We need the piece that joins a minute dial to the worm shaft of a rotary table. The dial must run true and turn with the shaft, but the operator can loosen it and set it to zero.

Datum is a 20 mm shoulder on the shaft; plus is toward the handwheel.
- Shaft: 14 mm beyond the shoulder, with a 5 mm key from +2.5 to +27.5.
- Lock nuts: 32 mm across, from -15 to -3.
- Fixed collar: its face is at -8.5.
- Dial: 72 mm bore, 102 mm outside, from -8.3 to +7. Its set screw presses inward at about the datum.
- Handwheel: its 64 mm hub starts at +14 and is drawn toward the shoulder by a nut.

It carries no cutting load, only the nut's clamping and the set screw. Coolant splashes it. Make it for 600 tables a year, one in each.

The dial sits partly over the lock nuts, so the carrier is a cup that reaches back round them. Its 56 mm hollow is 8 mm deep and clears the nuts by 12 mm all round. The wall outside it is still 8 mm thick, enough to take the dial's set screw without bending.

The seat is 71.96 mm, giving the dial 0.04 mm of play: it turns by hand yet stays centred. A 100 mm flange, 2.9 mm thick, stands 0.1 mm behind the dial and keeps it from sliding toward the handwheel.

The 14 mm thick web fills the space between shoulder and handwheel, so the wheel's nut clamps it square. A 5 mm keyway ties it to the shaft, and the zero cannot slip if that nut works loose.

Everything except the keyway is turned. Free-cutting steel suits that and the light load; the piece is blackened.

The model, in build123d:

```python
"""Dial carrier. z runs along the shaft toward the handwheel; the brief's datum, the shaft's shoulder, is at z = 149."""

from build123d import *

PLAY = 0.04
EDGE = 0.5
KEYS = {4: (2.5, 1.8), 5: (3, 2.3)}  # DIN 6885 by width: depth in the shaft, depth in the hub
WORM_SEAT = 14
WORM_SHOULDER = 149
COLLAR_END = 140.5
DIAL_END = 156
DIAL_BORE = 72
DIAL_GAP = 0.2
CARRIER_D, CARRIER_FLANGE, CARRIER_STEP_D, CARRIER_END, CARRIER_ROOM = 100, 159, 68, 163, 56


def stepped(start, *steps, bore=False):
    """The outline (r, z) of steps (diameter, end[, chamfer]), with every standing edge broken."""
    way, points = -1 if bore else 1, []
    for k, (d, end, *own) in enumerate(steps):
        r, c = d / 2, own[0] if own else EDGE
        first = c and (k == 0 or way * (d - steps[k - 1][0]) > 2 * c)
        last = c and (k == len(steps) - 1 or way * (d - steps[k + 1][0]) > 2 * c)
        points += [(r - way * c, start), (r, start + c)] if first else [(r, start)]
        points += [(r, end - c), (r - way * c, end)] if last else [(r, end)]
        start = end
    return points


def section(outside, inside=None):
    """The half section between two outlines (r, z), ready to revolve."""
    inside = inside or [(0, outside[0][1]), (0, outside[-1][1])]
    return Face(Wire.make_polygon([(r, 0, z) for r, z in outside + inside[::-1]]))


def keyway(bore, width):
    Box(bore / 2 + KEYS[width][1], width, 500, align=(Align.MIN, Align.CENTER, Align.CENTER), mode=Mode.SUBTRACT)


DIAL_START = COLLAR_END + DIAL_GAP
CARRIER = stepped(DIAL_START + 0.3, (DIAL_BORE - PLAY, DIAL_END + 0.1), (CARRIER_D, CARRIER_FLANGE), (CARRIER_STEP_D, CARRIER_END, 1))
CARRIER_INSIDE = stepped(DIAL_START + 0.3, (CARRIER_ROOM, WORM_SHOULDER), (WORM_SEAT, CARRIER_END), bore=True)

with BuildPart() as carrier:
    revolve(section(CARRIER, CARRIER_INSIDE))
    keyway(WORM_SEAT, 5)

result = carrier.part
```
